The tail of a drone rides on two long booms, and this is the front length of each. Measure aft from its front bolt. Two socket blocks, 16 mm thick, hold it at 0 and 253 mm and are bored to suit it, with one vertical M8 bolt through each. A slimmer 60 mm tube carries on inside its rear end and out to the tail, and cables run through both.

A tapered fairing covers the boom. Its inside radius falls evenly from 45.5 mm at 428 mm to 30.1 mm at 2,143. The worst case is a side gust on the fins, which bends the boom with about 870 N m at the rear block. Stiffness matters as much as strength, since a soft boom robs the elevator. 48 a year.

I want the largest tube that the fairing allows, as far aft as it allows. A 75 × 2 mm tube has 2.6 times the stiffness of a 60 × 1.5 mm one and half its stress: 870 N m on 8,154 mm³ is 107 MPa. Drawn 7075-T6, with a yield of 503, leaves room for the stress around the holes.

The fairing closes to 37.5 mm radius at about 1,319 mm. I end the tube at 1,281, where 0.3 mm is still free around it. With 18 mm ahead of the front bolt it is 1,299 mm long.

The two bolt holes are 8.1 mm, drilled in a jig through both walls so that they meet the blocks. Because the bolts stand upright, their holes lie on the neutral axis when a side gust bends the boom. Everything else is plain sawn tube, with an open bore for the cables.

CAD program (build123d, mm):

```python
"""Boom root. z runs aft from the tube's front end, which is 18 mm ahead of the front bolt; x points down, along the bolts."""

from build123d import *

SPAR_Y = 2051
BOOM_ROOT_D = 75
BOOM_ROOT_WALL = 2
BOOM_ROOT = (2091, 3390)
BLOCKS_Y = (58, 311)


def facing(point, normal):
    return Plane(point, z_dir=normal).location


def annulus(d, wall):
    return Face(Wire.make_circle(d / 2), [Wire.make_circle(d / 2 - wall)])


DOWN = (Align.CENTER, Align.CENTER, Align.MAX)
X = Vector(1, 0, 0)


def drill(places, d, depth):
    """Holes in the piece being built, into the -z of each place."""
    with Locations(*places):
        Cylinder(d / 2, depth, align=DOWN, mode=Mode.SUBTRACT)


d = BOOM_ROOT_D
wall = BOOM_ROOT_WALL
length = BOOM_ROOT[1] - BOOM_ROOT[0]
cross = [(SPAR_Y + y - BOOM_ROOT[0], 8.1) for y in BLOCKS_Y]
screws = ()

with BuildPart() as part:
    extrude(annulus(d, wall), length)
    for z, size in cross:
        drill([facing((d / 2, 0, z), X)], size, d)
    for z, size in screws:
        drill([facing((d / 2, 0, z), X)], size, d / 2)

result = part.part
```
